We need the upright for the four corners of an indoor vehicle's frame. Take as datum the vertical line where the inner faces of two walls meet at a right angle, starting on the base plate.

- Both walls are 30 mm thick. Their horizontal members, 30 mm square with 8 mm slots, end 30 mm short of the datum line.
- The base plate, 6.35 mm thick, lies below. A 1.5 mm ledge plate lies on top, at 490 mm. Both must be screwed to the post.
- Panels, brackets and a door's hinges fasten to its outer, inner and opening-side faces, at heights that differ from corner to corner.
- Nothing may stand outside the walls' outer faces, and people brush past this corner, so no sharp edge.

The deck and its load press down with up to 400 N. Dry indoor air. 120 a year.

The load is small: two 30 mm cells hold about 800 mm² of metal, so 400 N gives 0.5 MPa. What shapes this post is fastening at any height on several faces. I take extruded 6063 corner profile with 8 mm slots, so the nuts that fit the horizontal members fit here too.

One cell stands in each wall and meets the member's end 30 mm from the datum. Between them a hollow quarter round, 30 mm in radius with a 2.5 mm wall, fills the corner and leaves no edge to catch a sleeve.

The bar is sawn to 490 mm. Each cell's 6.8 mm core is already the right size for an M8 thread, so it is only tapped, 22 mm deep, and no bracket is needed at the foot. Both cores are tapped at both ends. The section is symmetrical about its diagonal, so a post fits any corner, either way up. Anodising finishes it.

CAD program (build123d, mm):

```python
"""Corner post."""

from functools import cache
from build123d import *

FRAME_Z0 = 110
FRAME_Z1 = 600
PROFILE, CORE_D, CORE_TAP = 30, 6.8, 22
SLOT_W, SLOT_LIP, SLOT_ROOM, SLOT_DEPTH = 8.2, 2.2, 16.5, 9


def holes(plane, points, d, depth=None):
    with Locations(plane), Locations(*points):
        Hole(d / 2, depth)


@cache
def cell_cuts():
    """The four T-slots and the core of one 30 x 30 cell."""
    face, floor = PROFILE / 2, PROFILE / 2 - SLOT_DEPTH
    half = [(SLOT_W / 2, face), (SLOT_W / 2, face - SLOT_LIP), (SLOT_ROOM / 2, face - SLOT_LIP), (SLOT_ROOM / 2, floor + (SLOT_ROOM - SLOT_W) / 2), (SLOT_W / 2, floor)]
    with BuildSketch() as cuts:
        with PolarLocations(0, 4):
            Polygon(*half[::-1], *[(-u, v) for u, v in half], align=None)
        Circle(CORE_D / 2)
    return cuts.sketch


POST_CORES = [(-PROFILE / 2, -PROFILE / 2), (PROFILE / 2, PROFILE / 2)]


@cache
def post_section():
    """Two cells joined by a hollow quarter round; the origin is the inner corner."""
    quarter = (Align.MIN, Align.MAX)
    with BuildSketch() as section:
        Circle(PROFILE)
        Circle(PROFILE - 2.5, mode=Mode.SUBTRACT)
        Rectangle(PROFILE, PROFILE, align=quarter, mode=Mode.INTERSECT)
        Rectangle(4, 4, align=quarter)
        with Locations(*POST_CORES):
            Rectangle(PROFILE, PROFILE)
            add(cell_cuts(), mode=Mode.SUBTRACT)
        ends = [(-PROFILE, -PROFILE), (-PROFILE, 0), (0, PROFILE), (PROFILE, PROFILE)]
        fillet([section.vertices().sort_by_distance((*p, 0))[0] for p in ends], 1)
    return section.sketch


with BuildPart() as part:
    extrude(post_section(), amount=FRAME_Z1 - FRAME_Z0)
    holes(Plane.XY, POST_CORES, 8, CORE_TAP)
    holes(Plane.XY.offset(FRAME_Z1 - FRAME_Z0), POST_CORES, 8, CORE_TAP)

result = part.part
```
